Design the cover for the back of an animatronic hand. Datum: wrist tilt axis, x to the thumb, y to the back, z to the fingers.

It meets the palm at y 8 and continues its rounded outline, x −50 to 44, z 5 to 101. A spine plate's back lies at y 11, with M3 fixings at (x, z) = (−30, 36) and (23, 68). A servo giving off 3 W reaches y 14 between x −9 and 17, z 28 and 68.

Keep clear of four knuckle forks, 16 wide and 29 long, running back from (17.5, 113.5), (−8.5, 114), (−30.5, 96.5) and (−47, 76), leaning −2, 12.5, 26 and 35.5° to the little finger. Their screw heads stand 1.7 above the spine, 22 from each knuckle. Six more such heads stand on it at (±13.7, 9.5), (−12.5, 24.2), (−5, 80), (26.9, 50.6) and (32.1, 39.7). Also clear the wrist: radius 10, 46 wide, with axle heads 8.2 across that reach 51.4.

Behind the thumb the palm is open, x 27 to 50, z 34 to 62, forward to y −12. Close that gap too, but keep clear of the thumb. Its fork turns about an axis through (x, y, z) = (37.8, −9.6, 43.5) that points along (0.53, −0.37, 0.76), and sweeps a radius of 12.2 there, which grows to 12.9 at its knuckle, 14 further out. A drum 15 across runs 7.7 inward from that point, and the block that carries it reaches x 40. The cover must come off for service.

The outline has to flow on from the palm, so the cover is printed in white resin as a 2 mm shell. Its crown lies at y 17, which leaves 1 mm over the servo.

Two bosses, 8.4 mm across, stand on the spine plate. The screws' heads bear at y 14 on 3 mm of resin, in 6.2 mm pockets below the surface. The clamping force goes straight into the plate and does not bend the shell.

Five slots, each 2 × 30 mm, lie directly over the servo and let its 3 W out.

A tongue reaches forward to y −9 and closes the palm's gap behind the thumb up to the round recess in which the thumb turns, with 0.2 mm of play round its edge and up to 3 mm left at its front. It belongs to the cover, so the palm can stay open there.

Forks, screw heads and wrist have pockets open to the front, so the cover lifts straight off to the back.

The model, in build123d:

```python
"""Back cover."""

from functools import cache
from itertools import accumulate
from math import acos, asin, atan2, cos, degrees, dist, exp, hypot, pi, radians, sin
from types import SimpleNamespace
from build123d import *

ROLL, TILT = 14, 22
BASE_LONG = 49
BASE_SHORT = 42
MIDDLE_LONG = 42
MIDDLE_USUAL = 31
MIDDLE_SHORT = 26
FINGER_TABLE = {  # knuckle x and z in the palm, fan, curl, base and middle segment, where the wire enters the palm
    "index": (17.5, 113.5, -2, 11, BASE_LONG, MIDDLE_USUAL, 17.5),
    "middle": (-8.5, 114, 12.5, 8, BASE_LONG, MIDDLE_LONG, 30),
    "ring": (-30.5, 96.5, 26, 8, BASE_LONG, MIDDLE_USUAL, 30),
    "little": (-47, 76, 35.5, 15, BASE_SHORT, MIDDLE_SHORT, 18.5),
}
ANCHOR, EAR, HORN, TIP_EAR = (5.6, -40), (5.2, 40), (6.2, -42), (7.5, 74)  # pins of the two crossed four-bars: radius, angle
THUMB_EAR = (5.2, 49)
OPEN_MIDDLE, OPEN_TIP = 12, 2  # bend of the outer joints with the knuckle straight
CHEEK_OUT = 8
FORK_Y = 6
FORK_BACK = 8
FORK_TAIL = -29
MOUNT_SCREW = -22
THUMB_AT, THUMB_LEAN, THUMB_PITCH, THUMB_TWIST = (45.5, -15, 54.5), 35, 22, -36  # the swing post, at the knuckle's height
THUMB_FOOT = -14.5
POST_DRUM_R = 7.5
BLOCK_TOP = -22.5
PALM_OUTLINE = [(-22, 5), (-8, 5.5), (6, 6), (18, 7.5), (27, 10.5), (33.5, 15), (39, 23), (43, 32), (44, 40), (40.5, 51), (35.5, 63), (32.5, 78), (29.5, 94), (26.5, 99.5), (17, 101.5),
                (3, 101.5), (-8, 99), (-17.5, 96), (-22, 90), (-27, 80), (-34, 69), (-43, 61), (-48.5, 56.5), (-50.5, 51), (-49, 43), (-46, 34), (-41.5, 21), (-37, 12), (-30.5, 6.5)]
PALM_MIDDLE, PALM_FRONT, PALM_BACK, PALM_WALL = (-3, 52), 13.2, 17, 2
PALM_PADS = [(27, 34, 18, 6), (-33, 30, 15, 3.5), (-3, 14, 14, 1)]  # x, z, spread, height: ball of the thumb, heel, wrist
FRONT_RINGS = [(0.04, 1), (0.16, 1), (0.3, 1), (0.45, 1), (0.6, 1), (0.73, 0.99), (0.83, 0.94), (0.905, 0.82), (0.96, 0.6), (0.99, 0.31), (1, 0)]  # share of the outline, of the height
BACK_RINGS = [(0.997, 0.27), (0.98, 0.54), (0.945, 0.77), (0.88, 0.92), (0.78, 0.99), (0.65, 1), (0.5, 1)]
PALM_SCREWS = ((-3, 66), (-8, 24.5))
PILLAR_AT = (-30, 36)
COVER_SCREWS, COVER_SEAT = (PILLAR_AT, (23, 68)), 14
COVER_VENT, COVER_VENT_X, COVER_VENT_Z = (2, 30), (-6, -1, 4, 9, 14), 48  # slots over the tilt servo
SLOT_HALF = 3.9
SKIRT_Y = -8.3
SKIRT_TOP = 21
PALM_RIDGES, RIDGE_R, RIDGE_H = (((21, 92), (20, 81)), ((-12, 65), (-6.5, 56)), ((-32.5, 59.5), (-22, 52.5)), ((24, 45.5), (16.5, 40.5))), 3, 0.6  # low ridges that run out from where the wires go in
THUMB_RECESS, RECESS_FLOOR = (12.8, 14.3, 24), 1.5  # radius at its floor and at its top, height
TONGUE_Y = -9
THUMB_GAP = [(27.3, 50.5), (30.3, 45.5), (40, 34.3), (50, 34.3), (50, 62.5), (32, 62.5), (32, 59), (29, 55)]  # open to the parting line, so that the palm lifts off past the thumb
SPINE_Y, SPINE_T = FORK_BACK, 3
SPINE_OUTLINE = [(-17, 3), (17, 3), (17, 14), (24, 21), (24, 36), (36, 36), (36, 48), (28, 66), (24, 95), (-11, 96), (-16, 84), (-22.5, 80.5), (-29.5, 67), (-40, 58), (-33, 24), (-17, 14)]
TILT_SERVO_AT = (0.5, 4, 38)  # under its ears
CRANK_T = 2.5
CRADLE_FRONT = -11
WRIST_Z = 286
YOKE_HALF = 17.5
YOKE_FRONT = -6.5
YOKE_TOP = 13
WRIST_CHEEK_R = 10
LOW_SERVO = SimpleNamespace(length=40.5, width=20, up=9.5, down=16.5, axis=10, ears=54.5, holes=49.5, hole=2.9, seat=15)
UP = (Align.CENTER, Align.CENTER, Align.MIN)
DOWN = (Align.CENTER, Align.CENTER, Align.MAX)


def polar(radius, angle):
    """y and z of a pin in a digit's frame."""
    return -radius * sin(radians(angle)), radius * cos(radians(angle))


def side(x):
    """The sketch plane (y, z) at x; it faces +x."""
    return Plane.YZ.offset(x)


def front(y):
    """The sketch plane (x, z) at y; it faces -y."""
    return Plane.XZ.offset(-y)


def aim(at, way):
    """The place of a screw, pin or hole: its origin, and the way that its head looks."""
    return Plane(origin=at, z_dir=way).location


def belt(*wheels):
    """The face inside a belt laid anticlockwise round circles (u, v, radius); radius 0 is a corner, a negative one a hollow."""
    normals = [atan2(b[1] - a[1], b[0] - a[0]) - pi / 2 + asin((a[2] - b[2]) / dist(a[:2], b[:2])) for a, b in zip(wheels, wheels[1:] + wheels[:1])]
    rim = lambda wheel, normal: (wheel[0] + wheel[2] * cos(normal), wheel[1] + wheel[2] * sin(normal))
    with BuildSketch() as face:
        with BuildLine():
            for k, wheel in enumerate(wheels):
                enter, leave = normals[k - 1], normals[k]
                sweep = (leave - enter) % (2 * pi) if wheel[2] > 0 else -((enter - leave) % (2 * pi))
                if wheel[2]:
                    ThreePointArc(rim(wheel, enter), rim(wheel, enter + sweep / 2), rim(wheel, leave))
                Line(rim(wheel, leave), rim(wheels[(k + 1) % len(wheels)], leave))
        make_face()
    return face.sketch


def brick(x, y, z):
    """A box between two values on each axis."""
    return Solid.make_box(x[1] - x[0], y[1] - y[0], z[1] - z[0], Plane((x[0], y[0], z[0])))


def link_length(anchor, segment, ear, bend):
    """A crossed link's length, from its anchor to the next segment's ear at the given bend."""
    y, z = polar(ear[0], ear[1] + bend)
    return round(dist(polar(*anchor), (y, segment + z)), 1)


def four_bar(anchor, segment, ear, link):
    """The next segment's bend and the link's angle, both measured from this segment."""
    y, z = polar(*anchor)
    reach = hypot(y, z - segment)
    ear_angle = degrees(atan2(-y, z - segment)) % 360 - degrees(acos((reach**2 + ear[0] ** 2 - link**2) / (2 * reach * ear[0])))
    ear_y, ear_z = polar(ear[0], ear_angle)
    return ear_angle - ear[1], degrees(atan2(y - ear_y, segment + ear_z - z))


def inner_link_length(base):
    return link_length(ANCHOR, base, EAR, OPEN_MIDDLE)


def strap_length(middle):
    return link_length((HORN[0], HORN[1] - OPEN_MIDDLE), middle, TIP_EAR, OPEN_TIP)


WRIST = Pos(0, 0, WRIST_Z) * Rot(0, 0, -ROLL)
HAND = WRIST * Rot(-TILT, 0, 0)


def digit(name, in_hand, curl, base, middle, entry=0):
    """The places of a digit's pieces at its curl."""
    d = SimpleNamespace(name=name, in_hand=in_hand, curl=curl, base_l=base, middle_l=middle, entry=entry, knuckle=HAND * in_hand)
    d.base = d.knuckle * Rot(curl, 0, 0)
    anchor, ear = (ANCHOR[0], ANCHOR[1] - curl), THUMB_EAR if name == "thumb" else EAR
    d.bend, slope = four_bar(anchor, base, ear, inner_link_length(base))
    d.link = d.base * Pos(0, *polar(*anchor)) * Rot(slope, 0, 0)
    d.middle = d.base * Pos(0, 0, base) * Rot(d.bend, 0, 0)
    d.ear = d.middle * Pos(0, *polar(*ear))
    if name != "thumb":
        horn = (HORN[0], HORN[1] - d.bend)
        d.tip_bend, slope = four_bar(horn, middle, TIP_EAR, strap_length(middle))
        d.strap = d.middle * Pos(0, *polar(*horn)) * Rot(slope, 0, 0)
        d.tip = d.middle * Pos(0, 0, middle) * Rot(d.tip_bend, 0, 0)
        d.tip_ear = d.tip * Pos(0, *polar(*TIP_EAR))
    return d


FINGERS = [digit(name, Pos(x, 0, z) * Rot(0, -fan, 0), *rest) for name, (x, z, fan, *rest) in FINGER_TABLE.items()]
BLOCK = Pos(*THUMB_AT) * Rot(0, THUMB_LEAN, 0) * Rot(THUMB_PITCH, 0, 0)  # in the hand
POST = BLOCK * Rot(0, 0, THUMB_TWIST)
SLOT_AT = TILT_SERVO_AT[0] - LOW_SERVO.seat - CRANK_T / 2


@cache
def palm_body(wall=0):
    """The sculpted palm, lofted through rings from its front to its back; with a wall, the room inside."""
    cx, cz = PALM_MIDDLE
    outline = []
    for before, (x, z), after in zip(PALM_OUTLINE[-1:] + PALM_OUTLINE, PALM_OUTLINE, PALM_OUTLINE[1:] + PALM_OUTLINE[:1]):
        run = dist(before, after)
        outline.append((x - wall * (after[1] - before[1]) / run, z + wall * (after[0] - before[0]) / run))
    steps = [0, *accumulate(dist(a, b) for a, b in zip(PALM_OUTLINE, PALM_OUTLINE[1:] + PALM_OUTLINE[:1]))]
    height = lambda x, z: PALM_FRONT - wall + sum(h * exp(-((x - px) ** 2 + (z - pz) ** 2) / spread**2) for px, pz, spread, h in PALM_PADS)
    rings = []
    for k, (share, rise) in enumerate(FRONT_RINGS + BACK_RINGS):
        points = [(cx + share * (x - cx), cz + share * (z - cz)) for x, z in outline]
        depth = lambda x, z: rise * (PALM_BACK - wall) if k >= len(FRONT_RINGS) else -rise * (height(x, z) if k else height(cx, cz))
        rings.append(Wire([Edge.make_spline([Vector(x, depth(x, z), z) for x, z in points], periodic=True, parameters=steps)]))
    return Solid.make_loft(rings)


def wrist_room():
    """What both covers leave free for the yoke and the wrist's cheeks."""
    yoke = brick((-YOKE_HALF - 0.3, YOKE_HALF + 0.3), (YOKE_FRONT - 0.3, SPINE_Y + SPINE_T + 2.3), (0, YOKE_TOP + 0.3))
    clear = WRIST_CHEEK_R + 0.8
    return [yoke, *(extrude(side(way * (YOKE_HALF - 0.2)) * belt((0, 0, clear), (20, 0, clear)), way * 8.3) for way in (-1, 1))]


def knuckle_room(finger, back):
    """What the covers leave free for a fork; the middle and ring fingers' mounts lie open."""
    half, opening = CHEEK_OUT + 0.3, -finger.entry + 0.7
    return [finger.in_hand * brick((-half, half), (-FORK_Y - 0.3, back), (FORK_TAIL - 0.3, 0)), finger.in_hand * brick((-half, half), (-20, 0), (opening, 0))]


def on_palm(x, z):
    """The point of the palm's front there."""
    return min((point for point, _ in palm_body().find_intersection_points(Axis((x, 0, z), (0, -1, 0)))), key=lambda point: point.Y)


@cache
def palm_shell():
    """The hollow hand with the thumb's recess, before it is parted into palm and back cover."""
    low, high, height = THUMB_RECESS
    with BuildPart() as inside:  # skirts, seats and bosses, cut from the room inside
        add(palm_body(PALM_WALL))
        for finger in FINGERS:
            add(finger.in_hand * brick((-CHEEK_OUT - 1.7, CHEEK_OUT + 1.7), (-20, -FORK_Y + 0.5), (-finger.entry - 1, 0)), mode=Mode.SUBTRACT)
        with Locations(*[front(CRADLE_FRONT) * Pos(x, z) for x, z in PALM_SCREWS]):
            Cylinder(5.5, 10, align=UP, mode=Mode.SUBTRACT)
        with Locations(*[front(SPINE_Y + SPINE_T) * Pos(x, z) for x, z in COVER_SCREWS]):
            Cylinder(4.2, 10, align=DOWN, mode=Mode.SUBTRACT)
        add(brick((SLOT_AT - SLOT_HALF - 1.6, SLOT_AT + SLOT_HALF + 1.6), (-20, SKIRT_Y), (0, SKIRT_TOP)), mode=Mode.SUBTRACT)
        with Locations(POST * Pos(0, 0, THUMB_FOOT - 0.5 - RECESS_FLOOR)):
            Cylinder(low + 2.2, 30, align=UP, mode=Mode.SUBTRACT)
    with BuildPart() as shell:
        add(palm_body())
        for head, tail in PALM_RIDGES:
            start, end = on_palm(*head) + (0, RIDGE_R - RIDGE_H, 0), on_palm(*tail) + (0, RIDGE_R + 0.2, 0)
            with Locations(aim(start, end - start)):
                Sphere(RIDGE_R)
                Cylinder(RIDGE_R, (end - start).length, align=UP)
        add(inside.part, mode=Mode.SUBTRACT)
        with Locations(POST * Pos(0, 0, THUMB_FOOT - 0.5)):
            Cone(low, high, height, align=UP, mode=Mode.SUBTRACT)
            Cylinder(POST_DRUM_R + 0.8, 2 * (THUMB_FOOT - BLOCK_TOP), mode=Mode.SUBTRACT)
    return shell.part


@cache
def make_back_cover():
    # Closes the back of the hand
    back = SPINE_Y + SPINE_T
    with BuildPart() as room:  # the cover's own side of the parting line, and a tongue that closes the palm's side behind the thumb
        with BuildSketch(front(SPINE_Y)):
            Polygon(*THUMB_GAP, align=None)
            offset(amount=-0.2)
            add(Pos(1.6, 0) * Polygon(*SPINE_OUTLINE, align=None, mode=Mode.PRIVATE), mode=Mode.SUBTRACT)
        extrude(amount=SPINE_Y - TONGUE_Y)
        add(brick((-60, 60), (SPINE_Y, 30), (0, 110)))
    with BuildPart() as cover:
        add(palm_shell())
        add(room.part, mode=Mode.INTERSECT)
        add([knuckle_room(finger, back + 0.3)[0] for finger in FINGERS], mode=Mode.SUBTRACT)
        add(wrist_room(), mode=Mode.SUBTRACT)
        with Locations(*[finger.in_hand * aim((0, back, MOUNT_SCREW), (0, 1, 0)) for finger in FINGERS]):
            Cylinder(3.2, 2, align=UP, mode=Mode.SUBTRACT)
        with Locations(*[front(COVER_SEAT) * Pos(x, z) for x, z in COVER_SCREWS]):
            Cylinder(6.2 / 2, 10, align=DOWN, mode=Mode.SUBTRACT)
            Cylinder(3.4 / 2, 10, mode=Mode.SUBTRACT)
        with BuildSketch(front(COVER_SEAT)):  # the tilt servo's heat leaves here; air comes in by a slot in the palm
            with Locations(*[(x, COVER_VENT_Z) for x in COVER_VENT_X]):
                SlotOverall(COVER_VENT[1], COVER_VENT[0], rotation=90)
        extrude(amount=-10, mode=Mode.SUBTRACT)
    return cover.part


result = make_back_cover()
```
